The front shell of a geared robot joint bolts to a limb with ten M4 screws on an 85 mm circle, round a 58 mm pilot 3 mm high; heights run back from that mounting face. It holds a bearing ring 51 across and 5 wide from -0.46, which is clamped from behind; a gear case 74 across at 4.5, with eight M3 threads on 67; and, at 36.5, a rear housing with a 90.78 spigot 2 long and ten M2.5 screws on 95, over a guard ring 90.6 across and 0.5 thick. An output flange 39.98 across, with a 43.5 shoulder from -1.8, turns in its front opening, a rotor 88.5 across turns from 11.5 to 32.7, and four leads under 2 mm thick must pass rearwards round it at 54, 90, 126 and 342°; the shell carries 37 N m, works dry indoors, must be light, and 1,500 are made a year.

Everything inside must share one axis, so I turn the shell from 7075-T6 with bores that, but for one undercut, only widen towards the rear: 51, 74, 89.5 and 90.8. One chucking cuts them all. Milling and anodising follow, with the fits masked.

- The bearing seat is 4.96 deep, so the 5 mm ring stands 0.04 proud and can be clamped.
- The 89.5 bore leaves 0.5 round the rotor.
- The front opening follows the flange with gaps of about 0.25, a labyrinth to be filled with grease.
- The leads enter an undercut 97 across and 4 high at the floor, then rise through 2.8 passages. 0.85 of metal keeps them from the rotor.
- Six bays thin the 5.25 wall to 2.5 between the screw ribs, to save mass.

Taken all round, the wall is thinnest at the undercut, 1.5. Even the full 37 N m gives only 37,000/(2π × 49.25² × 1.5) = 1.6 MPa of shear there.

The model, in CadQuery:

```python
"""Main housing, front down: z = 0 is the pilot's front end, and the mounting face is at z = 3.

The Z_ levels count from the output flange's front face, 1.5 before the pilot's.
"""

from math import cos, radians, sin
import cadquery as cq


def polar(radius, angle):
    return radius * cos(radians(angle)), radius * sin(radians(angle))


def circle_of(diameter, count, start=0):
    return [polar(diameter / 2, start + 360 * i / count) for i in range(count)]


def height(steps, count=None):
    """Turned faces are lists of (diameter, length), from the bottom up: the height of the first so many."""
    return sum(length for _, length in steps[:count])


PITCH = {2: 0.4, 2.5: 0.45, 3: 0.5, 4: 0.7, 5: 0.8}
CORE = {size: round(size - pitch, 2) for size, pitch in PITCH.items()}
CLEAR = {2: 2.4, 2.5: 2.9, 3: 3.4}
SINK = 2.24  # ISO 10642 head over its thread size
EDGE = 0.2
NIP = 0.04  # the bearing ring stands this far proud of its seat, to be clamped
BODY_D, BODY_H, FLANGE_T = 100, 40.5, 4
RIM_CIRCLE, RIM_COUNT, RIM_THREAD = 95, 10, 6
RIM_HOLES = circle_of(RIM_CIRCLE, RIM_COUNT)
MOUNT_CIRCLE = 85
MOUNT_HOLES = circle_of(MOUNT_CIRCLE, RIM_COUNT)  # M4, for screws that reach at most 8 behind the mounting face: the rotor turns from 11.5
OUTPUT_BEARING = (40, 51, 5)
PILOT_D = 58
PILOT_H = 3
MOTOR_BORE = 89.5
SPIGOT_D = 90.8
CASE_D = 74
HOUSING_OUT = [(PILOT_D, PILOT_H), (BODY_D, BODY_H - FLANGE_T)]
TOOL_RIM_D = 40
SHOULDER_D = 43.5
WASHER_BORE = 46.8
LIP = [(TOOL_RIM_D + 0.5, 1), (SHOULDER_D + 0.5, 1.2), (WASHER_BORE, 0.3 + NIP)]  # a greased labyrinth round the flange's shoulder
HOUSING_IN = [*LIP, (OUTPUT_BEARING[1], OUTPUT_BEARING[2] - NIP), (CASE_D, 2), (MOTOR_BORE, 27.4), (SPIGOT_D, 2.6)]
BAY_D, BAY_R, BAY_SPAN = 95, 5.5, 16  # bays between the screw ribs save weight
CASE_HOLES = circle_of(67, 8, 22.5)
PHASE_ANGLES, SENSOR_ANGLE = (126, 90, 54), 342
LEAD_ANGLES = (*PHASE_ANGLES, SENSOR_ANGLE)
BAY_ANGLES = [angle for angle in range(180 // RIM_COUNT, 360, 360 // RIM_COUNT) if angle not in LEAD_ANGLES]
UNDERCUT_D, UNDERCUT_H, PASSAGE_R, PASSAGE_D = 97, 4, 47, 2.8
LEAD_R = 33.9
CHANNEL_END = 46.4
CHANNEL_W = 4.4
Z_HOUSING = 1.5
Z_FLOOR, Z_GUARD, Z_SEAM = (Z_HOUSING + height(HOUSING_IN, n) for n in (-2, -1, None))


def stairs(steps, inside=False):
    """The (radius, z) outline of a turned face from the bottom up, its outer corners chamfered."""
    side, points, z = -1 if inside else 1, [], 0
    for i, (d, length) in enumerate(steps):
        for other, at, way in ((i - 1, z, 1), (i + 1, z + length, -1)):
            proud = other in (-1, len(steps)) or side * (d - steps[other][0]) > 4 * EDGE
            if proud and length > 2 * EDGE:
                points += [(d / 2 - side * EDGE, at), (d / 2, at + way * EDGE)][::way]
            else:
                points.append((d / 2, at))
        z += length
    return points


def drilled_depth(size, thread):
    return thread + 2 * PITCH[size]


def bay(z, depth):
    middle, half = BAY_D / 2 - BAY_R, BAY_SPAN / 2
    outer, inner = middle + BAY_R, middle - BAY_R
    x, y = polar(middle, half)
    dx, dy = polar(BAY_R, half + 90)
    return (
        cq.Workplane("XY", origin=(0, 0, z))
        .moveTo(*polar(outer, -half))
        .threePointArc((outer, 0), polar(outer, half))
        .threePointArc((x + dx, y + dy), polar(inner, half))
        .threePointArc((inner, 0), polar(inner, -half))
        .threePointArc((x + dx, -y - dy), polar(outer, -half))
        .close()
        .extrude(-depth)
    )


def channel(z, depth):
    """The way of a lead over the guard, from its passage into the rear housing."""
    return (
        cq.Workplane("XY", origin=(0, 0, z))
        .center((LEAD_R + CHANNEL_END) / 2, 0)
        .slot2D(CHANNEL_END - LEAD_R + CHANNEL_W, CHANNEL_W)
        .extrude(-depth)
    )


top = height(HOUSING_OUT)
housing = (
    cq.Workplane("XZ")
    .polyline(stairs(HOUSING_OUT) + stairs(HOUSING_IN, inside=True)[::-1])
    .close()
    .revolve(360, (0, 0, 0), (0, 1, 0))
)
undercut = cq.Workplane("XY", origin=(0, 0, Z_FLOOR - Z_HOUSING)).circle(UNDERCUT_D / 2).extrude(UNDERCUT_H)
housing = housing.cut(undercut)

for angle in BAY_ANGLES:
    housing = housing.cut(bay(top, Z_SEAM - Z_FLOOR).rotate((0, 0, 0), (0, 0, 1), angle))
for angle in LEAD_ANGLES:
    housing = housing.cut(channel(top, Z_SEAM - Z_GUARD).rotate((0, 0, 0), (0, 0, 1), angle))

housing = (
    housing.copyWorkplane(cq.Workplane("XY", origin=(0, 0, top)))
    .pushPoints([polar(PASSAGE_R, angle) for angle in LEAD_ANGLES])
    .hole(PASSAGE_D, Z_SEAM - Z_FLOOR - UNDERCUT_H)
    .pushPoints(RIM_HOLES)
    .hole(2.5, RIM_THREAD)
    .pushPoints(RIM_HOLES)
    .hole(CORE[2.5], drilled_depth(2.5, RIM_THREAD))
)

front = cq.Plane(origin=(0, 0, PILOT_H), xDir=(1, 0, 0), normal=(0, 0, -1))
housing = (
    housing.copyWorkplane(cq.Workplane(front))
    .pushPoints(MOUNT_HOLES)
    .hole(4)
    .pushPoints(CASE_HOLES)
    .cskHole(CLEAR[3], SINK * 3, 90)
)

result = housing
```
